Warm air has to leave a cleaning robot through an opening high in its right side cover, and a grille must fill that opening and keep fingers out. From the middle of the opening, it runs 50 mm fore and aft and 15 up and down. Its ends are upright and its long edges fall 14° toward the front. The cover's wall is 3 mm thick and slightly bowed, and just under 40 mm are free behind it. The grille is fitted from inside, before the cover goes on the machine, and nothing may show of how it is held. It carries only the odd push of a finger. 2,500 are needed a year.

To hide the fixing, the grille has a flange that is glued to the back of the wall. The flange is 1.5 mm thick and reaches 3.5 mm past the opening all round, with 0.1 mm left for the adhesive. The part in the opening is 0.2 to 0.3 mm smaller on every side and stays 0.5 mm below the skin, so small errors in the bow do not show as a step.

Eleven upright slots, 3 mm wide and 18 high, give 5.9 cm² for the air and are too narrow for a finger. The bars between them are 5 mm wide. The slots follow the slope of the opening, each a little lower than the one behind it.

It is moulded in dark PC-ABS and left unpainted. The tool opens straight through the slots, so it needs no slides. Without draft, the slots and the rim would drag and stick in the tool, so they have 1°: the slots widen toward the back, by 0.05 mm a side over their 3.1 mm, and the rim narrows toward the front.

The part in build123d (millimetres):

```python
"""Right vent, placed as in the robot: x to its right, y forward, z up from the floor.
The middle of the opening is at y = -68 and z = 402, where the skin is at x = 204."""

import math
from functools import cache
from build123d import *

WALL = 3
BOND = 0.1
FLANK_R, WIDEST_Y = 1100, -52  # bow of the flanks, and where the body is widest
HEM = (219, -268, 256, 144, 90, 352, 382)
FOOT = (215, -266, 254, 142, 88, 350, 380)
WAIST = (211, -262, 250, 138, 84, 346, 376)
CREASE = (203, -276, 258, 150, 84, 290, 376)
SHOULDER = (197, -262, 254, 148, 82, 297, 370)
HEM_Z, LEDGE_Z, WAIST_Z = 22, 110, 124
CREASE_Z, SHOULDER_Z, SHOULDER_TILT = 427, 454, 14
VENT_Y, VENT_Z, VENT_W, VENT_H, VENT_FLANGE = -68, 402, 100, 30, 3.5
DRAFT, RIM_X, SLOT_X = 1, 198, 203  # degrees, and where the rim and the slots have their nominal size
CUT = Mode.SUBTRACT
SHOULDER_PLANE = Plane.XY.offset(SHOULDER_Z).rotated((-SHOULDER_TILT, 0, 0))
CREASE_PLANE = Plane.XY.offset(CREASE_Z).rotated((-SHOULDER_TILT, 0, 0))


def slope(degrees):
    return math.tan(math.radians(degrees))


def drafted(y, z, w, h, x, fall=0):
    """A prism through the flank, of half width w and half height h at x; it narrows toward the skin by the draft."""
    ends = []
    for end in (150, 250):
        less = (end - x) * slope(DRAFT)
        corners = [(a * (w - less), b * (h - less)) for a, b in ((-1, -1), (1, -1), (1, 1), (-1, 1))]
        ends.append(Wire.make_polygon([(end, y + u, z + v - u * slope(fall)) for u, v in corners]))
    return Solid.make_loft(ends, True)


def plan(row, inset=0):
    """An outline of eight tangent arcs."""
    half, rear, front, rear_corner, front_corner, rear_bow, front_bow = row
    flank, right = Vector(half - FLANK_R, WIDEST_Y), []
    for end, corner, bow, way in ((rear, rear_corner, rear_bow, -1), (front, front_corner, front_bow, 1)):
        hub = Vector(0, end - way * bow)
        span, a, b = hub - flank, FLANK_R - corner, bow - corner
        along, u = (a * a - b * b + span.length ** 2) / (2 * span.length), span.normalized()
        centre = flank + u * along + Vector(-u.Y, u.X) * (way * math.sqrt(a * a - along * along))
        to_end, to_flank = (centre - hub).normalized(), (centre - flank).normalized()
        right += [centre + v * (corner - inset) for v in (to_end, (to_end + to_flank).normalized(), to_flank)][::-way]
    right[3:3] = [Vector(half - inset, WIDEST_Y)]
    points = [*right, Vector(0, front - inset), *(Vector(-p.X, p.Y) for p in right[::-1]), Vector(0, rear + inset), right[0]]
    return Wire([Edge.make_three_point_arc(*points[k:k + 3]) for k in range(0, 16, 2)])


@cache
def barrel(inset=0):
    """The body from its hem to the shoulder seam."""
    rows = [(Plane.XY.offset(HEM_Z - 5), HEM), (Plane.XY.offset(LEDGE_Z), FOOT), (Plane.XY.offset(WAIST_Z), WAIST), (CREASE_PLANE, CREASE), (SHOULDER_PLANE, SHOULDER)]
    return Solid.make_loft([plane * plan(row, inset) for plane, row in rows], True)


def vent_prism(grow):
    """The vent's outline, which falls with the crease, drawn through the flank."""
    return drafted(VENT_Y, VENT_Z, VENT_W / 2 + grow, VENT_H / 2 + grow, RIM_X, SHOULDER_TILT)


@cache
def make_right_vent():
    with BuildPart() as vent:
        add((vent_prism(-0.2) & barrel(0.5)) - barrel(WALL + 0.6))
        add((vent_prism(VENT_FLANGE) & barrel(WALL + BOND)) - barrel(WALL + 1.6) - vent_prism(-2.5))
        for u in range(-40, 41, 8):  # cooling slots
            z = VENT_Z - u * slope(SHOULDER_TILT)
            add(drafted(VENT_Y + u, z, 1.5, 9, SLOT_X), mode=CUT)
    return vent.part


result = make_right_vent()
```
